- Guides the resting run of an upright energy chain on a beam that travels sideways, starts at 2 m/s² and, at its limit switches, stops from 0.75 m/s in 21 mm.
- Datum: the trough's back plane and centre line; heights from the lower glass edge.
- Chain: 140 wide, 62 thick. It rests from 2,580 down to 24 mm at the lowest. Its fixed end has two M6 threads at 2,495 mm, 45 mm each side of the centre; chain and cables, about 14 kg, hang there.
- Held from behind by three arms 60 mm high, at 300, 1,300 and 2,540 mm.
- A 46 mm hose, 35 mm left of centre, and a 7 mm fibre, 2 mm left, cross the back plane between 2,620 and 2,703 mm.
- Room: 81 mm to the right of centre, where cables pass; 10 mm behind the plane.
- 20 a year.

A 2.8 m channel that only has to guide a chain is bent sheet: 2 mm DC01, laser-cut with all its openings, folded into a U and powder-coated with its arms welded on.

Outside it is 156 mm wide, which stays 3 mm clear of the cables on the right. Inside, 152 mm leaves the chain 6 mm on each side. The walls stand 43 mm above the floor, over two thirds of the chain's thickness, so it stays in when the beam starts sideways: 14 kg x 2 m/s² is only 28 N. The stop at a limit switch is harder: 0.75 m/s in 21 mm is 13.4 m/s², or about 190 N. Even if 1 m of wall took all of that at its top edge, the 2 mm sheet would see only 12 N/mm².

It reaches from 60 mm below the glass edge, 84 mm past the chain's lowest resting point, to 2,750 mm. A 120 x 110 mm window with 10 mm corners, centred at 2,660 mm, lets hose and fibre through from behind. Two 6.6 mm holes take the chain's M6 screws. They lie between the window and the middle arm, clear of the top one.

The part in build123d (millimetres):

```python
"""Chain trough."""

from collections import namedtuple
from build123d import *

Holes = namedtuple("Holes", "points way d depth pitch blind head sink cone ream", defaults=(0, False, 0, 0, 0, False))
OUT = (0, 0, 1)
CLEARANCE = {3: 3.4, 4: 4.5, 5: 5.5, 6: 6.6, 8: 9, 10: 11, 12: 13.5}  # ISO 273
RUN_OUT = 3  # pitches of drilled hole under a blind thread


def pair(half, middle=0):
    return [middle - half, middle + half]


def grid(xs, ys, zs):
    xs, ys, zs = (v if isinstance(v, (list, tuple)) else [v] for v in (xs, ys, zs))
    return [(x, y, z) for x in xs for y in ys for z in zs]


def clear(m, points, way, depth):
    return Holes(points, way, CLEARANCE[m], depth)


TROUGH_W = 156
TROUGH_ENDS = (-60, 2750)
TROUGH_H = 45
TROUGH_T = 2
TROUGH_WINDOW = (120, 110, 2660)
TROUGH_BEND = 6
Y_CHAIN_TOP = 2580
CHAIN_SCREW_HALF = 45
TROUGH_HOLES = clear(6, grid(pair(CHAIN_SCREW_HALF), Y_CHAIN_TOP - 85, 0), OUT, TROUGH_T)
CUT = Mode.SUBTRACT
SINKING = (Align.CENTER, Align.CENTER, Align.MAX)
ACROSS = {"X": Plane.YZ, "Y": Plane.ZX, "Z": Plane.XY}


def facing(point, way):
    return Plane(origin=point, z_dir=way).location


def draw(sketch, start, end, axis="Z", mode=Mode.ADD):
    extrude(ACROSS[axis].offset(start) * sketch, amount=end - start, dir=ACROSS[axis].z_dir, mode=mode)


def drill(*patterns):
    for holes in patterns:
        with Locations(*[facing(point, -Vector(holes.way)) for point in holes.points]):
            Cylinder(holes.d / 2, holes.depth, align=SINKING, mode=CUT)
            if holes.head:
                Cylinder(holes.head / 2, holes.sink, align=SINKING, mode=CUT)
            if holes.cone:
                Cone(holes.d / 2, holes.cone / 2, (holes.cone - holes.d) / 2, align=SINKING, mode=CUT)
            if holes.blind:
                Cylinder((holes.d - holes.pitch) / 2, holes.depth + RUN_OUT * holes.pitch, align=SINKING, mode=CUT)


def rounded(xs, ys, r, turn=0):
    with BuildSketch() as outline:
        with Locations((sum(xs) / 2, sum(ys) / 2)):
            RectangleRounded(abs(xs[1] - xs[0]), abs(ys[1] - ys[0]), r, rotation=turn)
    return outline.sketch


def polygon(corners):
    """Corners are (x, y) or (x, y, radius)."""
    with BuildSketch() as outline:
        with BuildLine():
            Polyline(*[c[:2] for c in corners], close=True)
        make_face()
        for x, y, radius in (c for c in corners if len(c) == 3):
            fillet(outline.vertices().sort_by_distance((x, y, 0))[0], radius)
    return outline.sketch


def folded(line, t, radii=None):
    """The section of a bent sheet that lies to the left of the line; its inside radii are t unless given."""
    points = [Vector(*p) for p in line]
    normals = [(b - a).normalized().rotate(Axis.Z, 90) for a, b in zip(points, points[1:])]
    near, far = [line[0]], [tuple(points[0] + normals[0] * t)[:2]]
    for point, a, b, r in zip(points[1:], normals, normals[1:], radii or [t] * len(line)):
        left, mitre = a.cross(b).Z > 0, point + (a + b) * (t / (1 + a.dot(b)))
        near.append((point.X, point.Y, r + t * left))
        far.append((mitre.X, mitre.Y, r + t * (not left)))
    return polygon(near + [line[-1], tuple(points[-1] + normals[-1] * t)[:2]] + far[::-1])


wide, high, middle = TROUGH_WINDOW
with BuildPart() as trough:
    draw(folded([(TROUGH_H, TROUGH_W / 2), (0, TROUGH_W / 2), (0, -TROUGH_W / 2), (TROUGH_H, -TROUGH_W / 2)], TROUGH_T, [TROUGH_BEND] * 2), *TROUGH_ENDS, "Y")
    draw(rounded(pair(wide / 2), pair(high / 2, middle), 10), 0, TROUGH_T, mode=CUT)
    drill(TROUGH_HOLES)

result = trough.part
```
